This is the right wall of a tracked robot's hull. Seen from outside, x runs forward from the hull's middle and z up from the ground. Two axle housings (70 mm spigots, 104 flanges, four M5 on a 90 circle) sit at x ±330, z 135. The track motor lies 86 from the front axle at 197°, the flipper motor 86 from the rear axle at 42°; each hangs on three M6 screws at radius 37. Nose and tail meet it at x ±398, the belly pan at z 63 with 45° ends 35 high, the decks at z 240 and, from x 104 to 402, z 296. Upright plates close that raised part at both ends, each with M4 screws at z 254 and 276. Outside sit a battery pod (M5 at x ±179, z 132 and 192; plug at x 120, z 162) and a roller rail (M6 at x ±73.5 and ±171.5, z 77). Inside, a guard round the track gear takes three M4, at x 219, z 125, at x 232.5, z 81 and at x 365.5, z 200. Two power units inside need cooling. A drop puts 9 kN on one axle, at the track's middle, 59 outside the wall. 60 a year.

I choose 8 mm plate of 6061, laser-cut. The router then finishes the two 70 mm bores, because a laser edge is too rough to locate an axle. At 9 kN a bore bears 9,000 / (70 × 8) = 16 MPa.

That load also tips the housing, with 9,000 × 59 = 531,000 N mm. About the flange's rim the two far M5 then pull with 531,000 × 84 / (2 × (84² + 20²)) = 3.0 kN each, which they hold. How far the plate bends round the flange is still open, because pockets start 56 above the axles, and the one at x 190 to 288 comes within 51 of the front axle, just under the flange's rim. The first hull must carry 9 kN at the track's middle, at each axle, without a lasting bend; if it doesn't, these three pockets stay solid.

The thickness comes from the edges. Nose, tail, pan and decks all screw into them with M4 threads 10.5 deep, and 8 mm leaves 2 beside each thread. The pan's sit 0.5 further in, to give its countersunk heads more edge, and keep 1.5 on the inside. Reamed 4 mm holes in both ends take dowels, which bring this wall's axles in line with the opposite wall's.

Ten pockets from the inside leave a 2.5 mm floor and take out weight between the loaded places. The power units are screwed to the floors of two of them, so the plate draws off their heat. Motor screws are countersunk flush on the outside.

CAD program (FreeCAD, mm):

```python
"""Right side plate. x runs forward from the hull's middle and y up from the ground (the brief's z); z = 0 is the inner face, and z points outward."""

import math
import FreeCAD as App
import Part
from FreeCAD import Vector

HULL_Y, WALL = 155, 8  # half width; side plates
END_X = 398  # inner faces of nose and tail
FLOOR_Z = 63
CHINE = 35
PAN_R = 4
LIP_TOP = 120
LIP_SCREW_Z = 107
DECK_Z = 240
BROW_Z = 296
STEP_X = -96
NOSE_T = 12
NOSE_X = END_X + NOSE_T
SEAM_Y, SUNK_SEAM_Y = HULL_Y - WALL / 2, HULL_Y - 4.5  # lines of the screws that go into the side plates' edges; the pan's countersunk heads need more edge
END_SCREW_Z, BROW_SCREW_Z = (166, 220), (254, 276)
END_DOWEL_Z, END_DOWEL_OUT = (139, 193), 4.5  # dowels in nose and tail bring the two sides' axle seats in line
PAN_SCREW_X, DECK_SCREW_X, ARM_DECK_SCREW_X = (-345, -210, -55, 55, 210, 345), (-76, 100, 230, 365), (-380, -210, -126)
POCKET_FLOOR, POCKET_R = 2.5, 9  # of the pockets that lighten plates
AXLE_X, AXLE_Z = 330, 135
HOUSING_PCD = 90
HOUSING_D = 70
GUARD_Z = 77
GUARD_X = (-171.5, -73.5, 73.5, 171.5)
POD_L = 368
POD_Z = 162
POD_END_T = 10
POD_END_X, POD_SCREW_UP, POD_PLUG_X = (POD_L - POD_END_T) / 2, 30, 120
DRIVE_MODULE = 2
GEAR_TEETH = 64
PINION_TEETH = 22
DRIVE_CENTRES = DRIVE_MODULE * (GEAR_TEETH + PINION_TEETH) / 2
TRACK_MOTOR_ANGLE, FLIPPER_MOTOR_ANGLE = 197, 42  # seen from outside, about their axles
PILLAR_R = 37
PILLAR_ANGLES = (-90, 0, 90)
GUARD_LUGS = ((DRIVE_CENTRES + 23, 23), (DRIVE_CENTRES + 23, -23), (-53, -52))
WALL_UNITS = {"Ideal diode": ((56, 192), (70, 40), 4), "Brake chopper": ((-105, 185), (104, 56), 2)}  # in pockets of each side plate, which cools them: middle, size, terminals
PITCH = {3: 0.5, 4: 0.7, 5: 0.8, 6: 1, 8: 1.25, 12: 1.75}
CLEARANCE = {3: 3.4, 4: 4.5, 5: 5.5, 6: 6.6, 8: 9}  # ISO 273, medium
TIGHT = -0.02
UP = (0, 0, 1)


def polar(radius, angle):
    return radius * math.cos(math.radians(angle)), radius * math.sin(math.radians(angle))


def shift(x, y, angle=0):
    """A move in the plate's plane, then a turn about z."""
    return App.Placement(Vector(x, y, 0), App.Rotation(Vector(0, 0, 1), angle))


def spot(point, way=UP):
    """The place of a hole or screw: on a face, with z pointing out of it."""
    return App.Placement(Vector(*point), App.Rotation(Vector(0, 0, 1), Vector(*way)))


def spots(points, z):
    return [spot((x, y, z)) for x, y in points]


def bolt_circle(pcd, count, z, start=0):
    return spots([polar(pcd / 2, start + 360 * k / count) for k in range(count)], z)


def half_section(*corners):
    """Half the section of a turned piece, from corners (diameter, z)."""
    points = [Vector(d / 2, 0, z) for d, z in corners]
    return Part.Face(Part.makePolygon(points + points[:1]))


def turned(places, *corners):
    piece = half_section(*corners).revolve(Vector(0, 0, 0), Vector(0, 0, 1), 360)
    return [piece.transformed(place.toMatrix()) for place in places]


def drilled(places, d, depth):
    return turned(places, (0, 0), (d, 0), (d, -depth), (0, -depth))


def tapped(places, m, depth):
    """Blind thread, with the tap drill three pitches deeper."""
    pitch = PITCH[m]
    core, floor = round(m - pitch, 1), depth + 3 * pitch
    return turned(places, (0, 0), (m, 0), (m, -depth), (core, -depth), (core, -floor), (0, -floor - 0.3 * core))


def countersunk(places, m, depth):
    head, hole = 2.24 * m, CLEARANCE[m]
    return turned(places, (0, 1), (head + 2, 1), (hole, (hole - head) / 2), (hole, -depth), (0, -depth))


def pockets(boxes, depth):
    """Round-cornered pockets (x0, x1, y0, y1), sunk from the inner face."""
    tools = []
    for x0, x1, y0, y1 in boxes:
        box = Part.makeBox(abs(x1 - x0), abs(y1 - y0), depth, Vector(min(x0, x1), min(y0, y1), 0))
        uprights = [e for e in box.Edges if e.BoundBox.ZLength > depth / 2]
        tools.append(box.makeFillet(POCKET_R, uprights))
    return tools


def motor_place(end, angle):
    """A drive motor's axis on a side plate, with x pointing away from its axle."""
    return shift(end * AXLE_X, AXLE_Z, angle) * shift(DRIVE_CENTRES, 0)


def pillar_spots(z):
    return spots([polar(PILLAR_R, a) for a in PILLAR_ANGLES], z)


def wall_unit_screws(size):
    return [(end * (size[0] / 2 - 6), 0) for end in (-1, 1)]


WALL_UNIT_SCREWS = [shift(*at) * p for at, size, _ in WALL_UNITS.values() for p in spots(wall_unit_screws(size), WALL)]
POD_SCREWS = [(i * POD_END_X, k * POD_SCREW_UP) for i in (-1, 1) for k in (-1, 1)]
GUARD_PLACE = shift(AXLE_X, AXLE_Z, TRACK_MOTOR_ANGLE)  # on the driven axle, with x toward the motor
SIDE_POCKETS = [(-168, -43, 88, 225), (-37, 100, 88, 225), (106, 168, 88, 143), (106, 168, 181, 225), (190, 288, 158, 225), (294, 358, 191, 225), (-270, -190, 79, 152), (-382, -303, 191, 225)]
front = 1

chine_z, brow_x, step_x = FLOOR_Z + CHINE, NOSE_X - WALL, -STEP_X + WALL
corners = [(END_X - CHINE, FLOOR_Z), (END_X, chine_z), (END_X, DECK_Z), (brow_x, DECK_Z), (brow_x, BROW_Z), (step_x, BROW_Z), (step_x, DECK_Z),
           (-END_X, DECK_Z), (-END_X, chine_z), (CHINE - END_X, FLOOR_Z)]


def edge(x, y, way, line=SEAM_Y):
    return spot((front * x, y, line - HULL_Y + WALL), (front * way[0], way[1], 0))


outline = [Vector(front * x, y, 0) for x, y in corners]
plate = Part.Face(Part.makePolygon(outline + outline[:1])).extrude(Vector(0, 0, WALL))
plate = plate.makeFillet(PAN_R, [e for e in plate.Edges if e.BoundBox.ZLength > WALL / 2 and e.CenterOfMass.y < LIP_TOP])

openings = [Part.makeCylinder(HOUSING_D / 2, WALL, Vector(end * AXLE_X, AXLE_Z, 0)) for end in (-1, 1)]
openings.append(Part.makeCylinder(14, WALL, Vector(POD_PLUG_X, POD_Z, 0)))  # battery plug
plate = plate.cut(openings)
plate = plate.cut(pockets(SIDE_POCKETS + [(front * x0, front * x1, 232, 281) for x0, x1 in ((121, 250), (256, 386))], WALL - POCKET_FLOOR))

holes = drilled([shift(end * AXLE_X, AXLE_Z) * p for end in (-1, 1) for p in bolt_circle(HOUSING_PCD, 4, WALL, start=45)], 5, WALL)
holes += countersunk([motor_place(*m) * p for m in ((1, TRACK_MOTOR_ANGLE), (-1, FLIPPER_MOTOR_ANGLE)) for p in pillar_spots(WALL)], 6, WALL)
holes += drilled([shift(0, POD_Z) * p for p in spots(POD_SCREWS, WALL)], CLEARANCE[5], WALL)
holes += drilled(spots([(x, GUARD_Z) for x in GUARD_X], WALL), CLEARANCE[6], WALL)
holes += drilled([GUARD_PLACE * p for p in spots(GUARD_LUGS, WALL)], 4, WALL)
holes += countersunk(WALL_UNIT_SCREWS, 3, POCKET_FLOOR)  # under the pod
holes += drilled([edge(end * END_X, z, (end, 0)) for end in (-1, 1) for z in END_DOWEL_Z], 4 + TIGHT, 15 - END_DOWEL_OUT)
holes += tapped([edge(end * END_X, z, (end, 0)) for end in (-1, 1) for z in END_SCREW_Z] + [edge(x, z, (way, 0)) for x, way in ((brow_x, 1), (step_x, -1)) for z in BROW_SCREW_Z]
                + [edge(-x, DECK_Z, (0, 1)) for x in DECK_SCREW_X] + [edge(-x, BROW_Z, (0, 1)) for x in ARM_DECK_SCREW_X], 4, 10.5)
holes += tapped([edge(end * END_X, LIP_SCREW_Z, (end, 0), SUNK_SEAM_Y) for end in (-1, 1)] + [edge(-x, FLOOR_Z, (0, -1), SUNK_SEAM_Y) for x in PAN_SCREW_X], 4, 10.5)

result = plate.cut(holes)
Part.show(result)
```
